A robot fingertip feels through a circuit board under soft foam. The cover is the skin that touches the goods. The board senses how near an earthed, conductive surface lies above its electrodes. Datum: the finger's flat face, z = 0, at the pad's centre; x along the finger.

- Tray: 42.5 × 15.9 mm up to z = 2.9, then 43.7 × 17.1 mm up to z = 4.5. Board of that larger outline up to z = 6.1.
- Foam: 37.2 × 16.1 mm, centred at x = −1.4, up to z = 7.1.
- Three groups of four electrodes, centred at x = −13.8, −1.4 and 11. Each must sense pressure and sideways slip.
- Earth pad on the board at x = 19.3.
- A 1.4 mm lead leaves at the −x end, at z = 3.7.
- Load 50 N. Fruit mustn't be marked.
- The cover must come off by hand for repair.
- Room: 50 × 22.5 mm, up to z = 11. At the −x end it stops at x = −23.7 below z = 3, where the finger has a step with a 1.7 mm fillet at its foot. 400 a year.

The skin must be soft, conductive and elastic enough to snap on, so I mould it in a carbon-filled silicone. The walls and the face are 1.5 mm thick, and the outer edge is rounded to 1.4 mm for the fruit.

Inside, three plateaus 9 mm square and 1 mm high rest on the foam, one over each group of electrodes. Pressure brings a plateau nearer to all four. Slip slides it off one pair and onto the other, so one shape gives both readings. At 50 N shared by the three, the foam sees about 0.2 MPa.

A 2.4 mm stud reaches 0.2 mm past the board's surface, so it stays pressed on the earth pad. Round the bottom a 0.6 mm lip hooks under the tray's wider part. It is an undercut, but the rubber stretches off the mould's core and off the tray. Peel the cover from the +x end: at the other the finger's step leaves 0.35 mm, so the lip's 2.1 mm of rubber must squeeze by 0.25 mm to pass. The cover starts at z = 1.8, just above the step's fillet. A notch at one end lets the lead out.

CAD program (CadQuery, mm):

```python
"""Fingertip cover. A cup over foam, board and tray. It is the electrodes' counter plate: a stud presses on the board's ground pad.
Pressure brings a plateau nearer to its four electrodes; shear slides it from one pair onto the other."""

import cadquery as cq

BOARD = 1.6
PAD = (46.7, 20.1)
PAD_BASE = 4.5
PAD_FOAM = 1
PAD_SKIN = 1.5
TAXELS = (-13.8, -1.4, 11)
PLATEAU = 9
PLATEAU_HEIGHT = 1
PAD_ROOF = PAD_BASE + BOARD + PAD_FOAM + PLATEAU_HEIGHT
SKIN_LIP, SKIN_LIP_TOP = 0.6, 2.9  # hooks the cover under the tray's rim
SKIN_STUD, SKIN_STUD_AT = 2.4, 19.3  # grounds the cover on the board


def pad_block(inset, bottom, top):
    return (
        cq.Workplane("XY", origin=(0, 0, bottom))
        .rect(PAD[0] - 2 * inset, PAD[1] - 2 * inset)
        .extrude(top - bottom)
        .edges("|Z")
        .fillet(max(3.5 - inset, 1))
    )


def lead_notch():
    return (
        cq.Workplane("YZ", origin=(-PAD[0] / 2, 0, 0))
        .polyline([(-1.8, 0), (1.8, 0), (1.2, PAD_BASE), (-1.2, PAD_BASE)])
        .close()
        .extrude(4, both=True)
    )


top = PAD_ROOF
roof = cq.Plane(origin=(0, 0, top), xDir=(1, 0, 0), normal=(0, 0, -1))

stud = (
    cq.Workplane(roof)
    .center(SKIN_STUD_AT, 0)
    .circle(SKIN_STUD / 2)
    .extrude(PLATEAU_HEIGHT + PAD_FOAM + 0.2, taper=3)
)
plateau = (
    cq.Workplane(roof)
    .placeSketch(cq.Sketch().rect(PLATEAU, PLATEAU).vertices().fillet(0.5))
    .extrude(PLATEAU_HEIGHT, taper=3)
)

cover = (
    pad_block(0, 1.8, top + PAD_SKIN)
    .faces(">Z")
    .edges()
    .fillet(1.4)
    .cut(pad_block(PAD_SKIN + SKIN_LIP, 0, SKIN_LIP_TOP))
    .cut(pad_block(PAD_SKIN, SKIN_LIP_TOP, top))
    .union(stud)
)
for x in TAXELS:
    cover = cover.union(plateau.translate((x, 0, 0)))

result = cover.cut(lead_notch())
```
